A washing machine's touch screen is read mainly from a platform 1 m high, so it must look upward from an upright steel panel. This part holds it. Datum: the centre of the panel's window, on its outer face.

- The window is 226 mm wide and 206 mm high.
- The screen should lean back 15 to 20 degrees. Its front is 228 x 170 mm; its body, 190 x 132 mm and 38 mm deep, goes through the mounting face. Four M4 screws from behind sit on 210 x 152 mm.
- Cables leave the body's rear through the window.
- Two flat side plates, 1.5 mm thick, close the ends. The whole may be 300 mm wide, reach 150 mm up and 150 mm down, and stand 110 mm out.
- Wet loads drip from above; no water may get behind the panel.
- Twelve a year.

Top, sloping front and underside are one strip of 1.5 mm stainless 304, laser cut and folded twice. No seam crosses the surfaces that get dripped on; only the ends and the line along the panel are welded.

The front is 224 mm long and leans back 18 degrees, so it stands 91 mm out at the bottom. A short brow, 22 mm deep, brings its upper edge forward. That lets the screen's body sit almost wholly in front of the panel, with only its upper rear edge and the cables reaching into the window.

At the panel the hood is 227 mm high, about 10 mm over the window at top and bottom. It is 242 mm wide, 245 with its side plates.

The cut-out is 192 x 134 mm, 1 mm clear of the body all round, with four 4.5 mm holes for the screws. The screen's front covers them all, and a gasket of 2 mm closed-cell EPDM foam seals it to the hood: 228 x 170 mm outside, 192 x 134 mm inside, with four 4.5 mm holes for the screws. Without it, water seeps under the front's upper edge, runs back along the body, which then ends 3 mm inside the panel's outer face, and drips behind the panel. The screws squeeze the foam by a third, to 1.3 mm; M4 x 6 screws still reach 3.2 mm into the screen. The gasket is cut as a piece of its own; the model below is the hood alone.

CAD program (build123d, mm):

```python
"""Screen hood."""

import math
from build123d import *

SKIN = 1.5  # thickness of the sheet
CLEAR = {4: 4.5, 5: 5.5, 6: 6.6, 8: 9}  # clearance holes
HOOD_W, HOOD_TOP, HOOD_BOTTOM, HOOD_BROW, HOOD_FACE, HOOD_TILT = 245, 1980, 1753, 22, 224, 18
SCREEN_DOWN = 102
SCREEN_BODY = (190, 132, 38)
SCREEN_SCREWS = (210, 152)
CUT = Mode.SUBTRACT


def about(size, middle=0):
    return middle - size / 2, middle + size / 2


def corners(wide, high, middle=(0, 0)):
    return [(u, v) for u in about(wide, middle[0]) for v in about(high, middle[1])]


def rounds(d, start, end, at=((0, 0),), plane=Plane.XY, mode=Mode.ADD):
    """Cylinders square to a plane."""
    with BuildSketch(plane.offset(start)) as circles:
        with Locations(*at):
            Circle(d / 2)
    extrude(circles.sketch, end - start, dir=plane.z_dir, mode=mode)


def holes(d, start, end, at=((0, 0),), plane=Plane.XY):
    if at:
        rounds(d, start, end, at, plane, CUT)


def pads(size, radius, start, end, at=((0, 0),), plane=Plane.XY, mode=Mode.ADD):
    """Rectangles with round corners, square to a plane."""
    with BuildSketch(plane.offset(start)) as outline:
        with Locations(*at):
            RectangleRounded(size[0], size[1], radius)
    extrude(outline.sketch, end - start, dir=plane.z_dir, mode=mode)


def folded(points, sheet, start, end, plane):
    """Folded sheet: it lies left of the line through the points, and each inside radius is one thickness."""
    line = [Vector(*p) for p in points]
    ways = [(b - a).normalized() for a, b in zip(line, line[1:])]
    lefts = [Vector(-w.Y, w.X) for w in (ways[0], *ways, ways[-1])]
    other = [p + (a + b) * (sheet / (1 + a.dot(b))) for p, a, b in zip(line, lefts, lefts[1:])]
    with BuildSketch(plane.offset(start)) as section:
        Polygon(*[(p.X, p.Y) for p in line + other[::-1]], align=None)
        for k in range(1, len(line) - 1):
            outside, inside = (line[k], other[k]) if ways[k - 1].cross(ways[k]).Z > 0 else (other[k], line[k])
            fillet(section.vertices().sort_by_distance(inside)[0], sheet)
            fillet(section.vertices().sort_by_distance(outside)[0], 2 * sheet)
    extrude(section.sketch, end - start, dir=plane.z_dir)


HOOD_CHIN = (-HOOD_BROW - HOOD_FACE * math.sin(math.radians(HOOD_TILT)), -HOOD_FACE * math.cos(math.radians(HOOD_TILT)))
HOOD_LINE = [(0, 0), (-HOOD_BROW, 0), HOOD_CHIN, (0, HOOD_BOTTOM - HOOD_TOP)]  # y and z from the hood's top rear edge
SCREEN_SEAT = Pos(0, -HOOD_BROW, 0) * Rot(90 - HOOD_TILT, 0, 0) * Pos(0, -SCREEN_DOWN, 0)  # the screen is screwed on here, over a 2 mm foam gasket

with BuildPart() as part:
    folded(HOOD_LINE, SKIN, *about(HOOD_W - 2 * SKIN), Plane.YZ)
    pads((SCREEN_BODY[0] + 2, SCREEN_BODY[1] + 2), 2, -2 * SKIN, 1, plane=Plane(SCREEN_SEAT), mode=CUT)
    holes(CLEAR[4], -2 * SKIN, 1, corners(*SCREEN_SCREWS), Plane(SCREEN_SEAT))

result = part.part
```
